- Joins a reducer's shaft to a robot's drive wheel and carries that wheel in two bearings.
- Datum: the outer face of the suspension arm, positive outward.
- Reducer shaft: 14 mm, from a shoulder at -18.6 to its end at 5.4. Its 5 mm key runs from -15.6 to 0.4 and stands 9 mm from the axis.
- Two 6204 bearings, 20 mm bore, from 11 to 39. Their inner rings are 28.6 mm across outside.
- The bore round the axle is at least 41 mm.
- Wheel hub: 20 mm bore, from 39 to 65, driven by a 6 × 6 × 20 key centred at 52. An M8 screw through a cap draws it inward and reaches in to 52.
- Torque: 14 N m steady, 40 N m peak. Wheel load: 215 N standing, three times that over bumps.
- Damp surroundings. 200 a year.

One turned piece of C45 does both jobs: a socket inboard and a bearing seat outboard.

The socket is 28 mm outside, which also makes the bearing's shoulder at 11. Its 14 mm bore is 25 mm deep and clears the shaft's end by 2.6 mm. The 5 mm keyway is blind, so a 6 mm cross hole at its end gives the broach and its chips somewhere to go.

The seat is 20.01 mm, a light press in the bearings. It stops at 64.5, half a millimetre inside the hub's face, so the cap pulls on the hub and clamps the inner rings instead of bottoming on the axle.

The weakest section lies under the 3.5 mm deep keyseat, where the M8 thread runs too. Counting only a 13 mm ring with an 8 mm hole, 40 N m gives 108 N/mm² of shear, which C45 bears.

Zinc protects the rest; the seats are masked.

CAD program (CadQuery, mm):

```python
"""Axle."""

import cadquery as cq

BEARING_BORE = 20
BEARING_AT = 11
AXLE_SEAT = BEARING_BORE + 0.01
SOCKET_D, SOCKET_FROM, SOCKET_DEEP, SHAFT_D, SHAFT_KEY = 28, -17, 25, 14, 5  # DIN 6885 key 5 x 5 on the reducer's shaft
AXLE_END = 64.5
KEY_AT_AXLE = 52
KEY_B = 6
KEY_L = 20


def turned(points):
    """A solid about Z from its section (radius, z)."""
    return cq.Workplane("XZ").polyline(points).close().revolve(360, (0, 0, 0), (0, 1, 0))


UP = (0, 0, 1)
RIGHT = (1, 0, 0)
AXLE_OUTSIDE = [(SOCKET_D / 2 - 0.5, SOCKET_FROM), (SOCKET_D / 2, SOCKET_FROM + 0.5), (SOCKET_D / 2, BEARING_AT), (AXLE_SEAT / 2, BEARING_AT), (AXLE_SEAT / 2, AXLE_END - 1), (BEARING_BORE / 2 - 1, AXLE_END)]
AXLE_SOCKET = [(SHAFT_D / 2 + 0.4, SOCKET_FROM), (SHAFT_D / 2, SOCKET_FROM + 0.4), (SHAFT_D / 2, SOCKET_FROM + SOCKET_DEEP)]
AXLE_TAP = 18
KEYSEAT_DEEP = 3.5
SOCKET_KEY_TO = 9.3
SOCKET_KEY_L = 20
RUN_OUT_AT, RUN_OUT_D = (0, SOCKET_FROM + SOCKET_KEY_L), 6

axle = turned([(0, SOCKET_FROM), *AXLE_OUTSIDE, (0, AXLE_END)])
axle = axle.cut(turned([(0, SOCKET_FROM), *AXLE_SOCKET, (0, SOCKET_FROM + SOCKET_DEEP)]))

keyway = cq.Workplane("XY", origin=(0, 0, SOCKET_FROM)).box(
    SOCKET_KEY_TO, SHAFT_KEY, SOCKET_KEY_L, centered=(False, True, False)
)
axle = axle.cut(keyway)

# the blind keyway's tool and chips run out into it
run_out = cq.Workplane("YZ").center(*RUN_OUT_AT).circle(RUN_OUT_D / 2).extrude(SOCKET_D)
axle = axle.cut(run_out)

keyseat = (
    cq.Workplane(cq.Plane((BEARING_BORE / 2 - KEYSEAT_DEEP, 0, KEY_AT_AXLE), UP, RIGHT))
    .slot2D(KEY_L, KEY_B)
    .extrude(KEY_B)
)
axle = axle.cut(keyseat)

axle = (
    axle.faces(">Z")
    .workplane(origin=(0, 0, AXLE_END))
    .cboreHole(6.8, 8, AXLE_TAP, AXLE_TAP + 4)
)

result = axle
```
